- Job: the rotating top of a load-moving skate. A machine rests on it while the skate steers underneath. 30 a year.
- Load: 196 kN down, up to 57 kN of horizontal pull, endless slow rotation.
- Heights are above the floor, on the turning axis. A 6 mm pad, 219 mm across, is glued on top and ends at 180. It has a 26 mm hole in the middle and two 10 mm holes, 194 mm apart, for access from above.
- Below: a needle thrust bearing, 130 x 170 mm, whose top face lies at 154 and whose underside lies at 147.
- A bronze bush, 60 H8, from 107 to 147, takes the pull.
- The pit round the plate is 221 mm across, with its floor at 152 and its rim at 164. A 215 x 3.5 mm O-ring keeps dirt out of the gap.
- One shoulder screw, 16 x 40 mm with a 24 mm head, stands on a face at 107 and retains the plate.
- It must come out upward for greasing, against the O-ring's grip, without a special puller.

The plate has 20 mm of height, from 154 to 174. The pad presses with about 5.3 MPa. Taken as a strip 35 mm long from the middle of the needle track outward, the rim bends to 6 × 3,250 / 20² = 49 MPa, so plain C45 is enough.

Everything is round, so it is turned from a sawn blank and then blackened. Spigot, bearing pilot and bearing face are cut in one chucking, which keeps them true to each other. The spigot is 59.95 mm and ends at 110, 3 mm above the bush's floor. A 129.6 mm pilot centres the thrust bearing.

The rim is 220 mm, with a groove 4.6 wide and 2.5 deep for the O-ring. The screw passes a 17 mm bore, and its head lies in a 26 mm counterbore with 0.5 mm of play, so it retains the plate without clamping it. Two M8 threads, 194 mm apart, go right through. Set screws in them push on the pit's floor and jack the plate out; the threads then take lifting eyes.

The part in CadQuery (millimetres):

```python
"""Load plate."""

import cadquery as cq

LEAD_IN = 0.5  # chamfer at the bearing pilot and at the rim's upper and lower edges
PAD_TOP, PAD_T, PLATE_D, PLATE_T = 180, 6, 220, 20
PLATE_Z = PAD_TOP - PAD_T - PLATE_T
THRUST_BORE = 130
THRUST_H = 7
SEAT_Z = PLATE_Z - THRUST_H
SPIGOT_D = 60
SPIGOT_PLAY = 0.05
SPIGOT_BUSH_L = 40
BORE_Z = SEAT_Z - SPIGOT_BUSH_L
WIPER_BORE = 215
WIPER_GROOVE = 4.6
WIPER_Z = 159
RETAINER_L = 40
RETAINER_BORE = 17
RETAINER_SINK = 26
RETAINER_PLAY = 0.5
JACK_CIRCLE = 194


def spun(points):
    """A profile of (radius, z) points, revolved about z."""
    return cq.Workplane("XZ").polyline(points).close().revolve(360, (0, 0, 0), (0, 1, 0))


SPIGOT_R, SPIGOT_END, CAGE_PILOT_R, CAGE_PILOT_Z = (SPIGOT_D - SPIGOT_PLAY) / 2, BORE_Z + 3, THRUST_BORE / 2 - 0.2, SEAT_Z + 1.5
PLATE_UNDERSIDE = [(SPIGOT_R - 1, SPIGOT_END), (SPIGOT_R, SPIGOT_END + 1), (SPIGOT_R, CAGE_PILOT_Z), (CAGE_PILOT_R - LEAD_IN, CAGE_PILOT_Z), (CAGE_PILOT_R, CAGE_PILOT_Z + LEAD_IN),
                   (CAGE_PILOT_R, PLATE_Z), (PLATE_D / 2 - LEAD_IN, PLATE_Z), (PLATE_D / 2, PLATE_Z + LEAD_IN)]

rim, top = PLATE_D / 2, PLATE_Z + PLATE_T
plate = spun([(0, SPIGOT_END), *PLATE_UNDERSIDE, (rim, top - LEAD_IN), (rim - LEAD_IN, top), (0, top)])
plate = plate.cut(
    spun([(WIPER_BORE / 2, WIPER_Z - WIPER_GROOVE / 2), (rim, WIPER_Z - WIPER_GROOVE / 2), (rim, WIPER_Z + WIPER_GROOVE / 2), (WIPER_BORE / 2, WIPER_Z + WIPER_GROOVE / 2)])
)
plate = (
    plate.faces(">Z").workplane(origin=(0, 0, top))
    .cboreHole(RETAINER_BORE, RETAINER_SINK, top - (BORE_Z + RETAINER_L - RETAINER_PLAY))
    .faces(">Z").workplane(origin=(0, 0, top))
    .polarArray(JACK_CIRCLE / 2, 0, 360, 2)
    .hole(8)
)

result = plate
```
